An idler gear passes drive to the disc slitters of a shredder. It turns on this stud, which can be held at one end only.

Datum: the end plate's outer face; distances run outward.
- Plate: 2 mm thick, with an 8.6 mm hole.
- Behind it, the end of a steel bar, 10 mm high, with an M5 thread on the hole's axis, 11 mm deep.
- Idler: 13 mm wide, 12 mm bore, to run from 6.0 to 19.0 mm with 0.3 to 0.5 mm of end play in all, 29 rpm, greased.
- Load: 3.5 kN at 12.5 mm, across the bar's 10 mm height, when two discs are split at once.
- The idler must come off for repair.
- 100,000 a year.

Held at one end, the stud has to resist 3.5 kN x 12.5 mm = 44 N m. A pin pressed into a 2 mm plate couldn't, so I clamp a broad foot against the plate and the bar with an M5 screw through the middle.

The foot is 16 mm across, but the bar backs the plate only to 5 mm from the axis, and beyond that the 2 mm plate bends. So I count on a lever of 5 mm, and the screw must hold 8.8 kN. A screw of class 10.9 can be tightened to about 9 kN. That leaves almost nothing in hand, so it must be tightened to its full torque; if it is looser, the foot lifts slightly at the peak load.

A spigot, 8.5 mm across and 1.8 mm long, centres the stud. It stops 0.2 mm short of the bar, so the clamping force goes through the plate.

The foot is 5.8 mm thick and the journal ends at 19.2 mm. A washer under the screw's head then leaves the idler 0.4 mm of end play. The journal is 11.85 mm with a 5.3 mm bore, and bends at about 150 MPa beside the foot. The stud is pressed and sintered in steel, as a stepped ring.

The part in CadQuery (millimetres):

```python
"""Idler stud. Its screw draws the foot against the end plate and the steel bar behind it; the idler runs between the foot and a washer."""

import cadquery as cq

PLATE_X = 113
PLATE_T = 2
GEAR_X = 121
TIMING_W = 13
END_PLAY = 0.2
PIN_COLLAR_L = GEAR_X - END_PLAY - PLATE_X - PLATE_T
STUD_D, STUD_SPIGOT, STUD_BORE, STUD_FOOT, STUD_L = 11.85, 8.5, 5.3, 16, GEAR_X + TIMING_W + END_PLAY - PLATE_X - PLATE_T
SPIGOT_L = PLATE_T - 0.2

stud = (
    cq.Workplane("XY")
    .circle(STUD_FOOT / 2)
    .extrude(PIN_COLLAR_L)
    .faces("<Z")
    .workplane()
    .circle(STUD_SPIGOT / 2)
    .extrude(SPIGOT_L)
    .faces(">Z")
    .workplane()
    .circle(STUD_D / 2)
    .extrude(STUD_L - PIN_COLLAR_L)
    .faces(">Z")
    .workplane()
    .hole(STUD_BORE)
)

result = stud
```
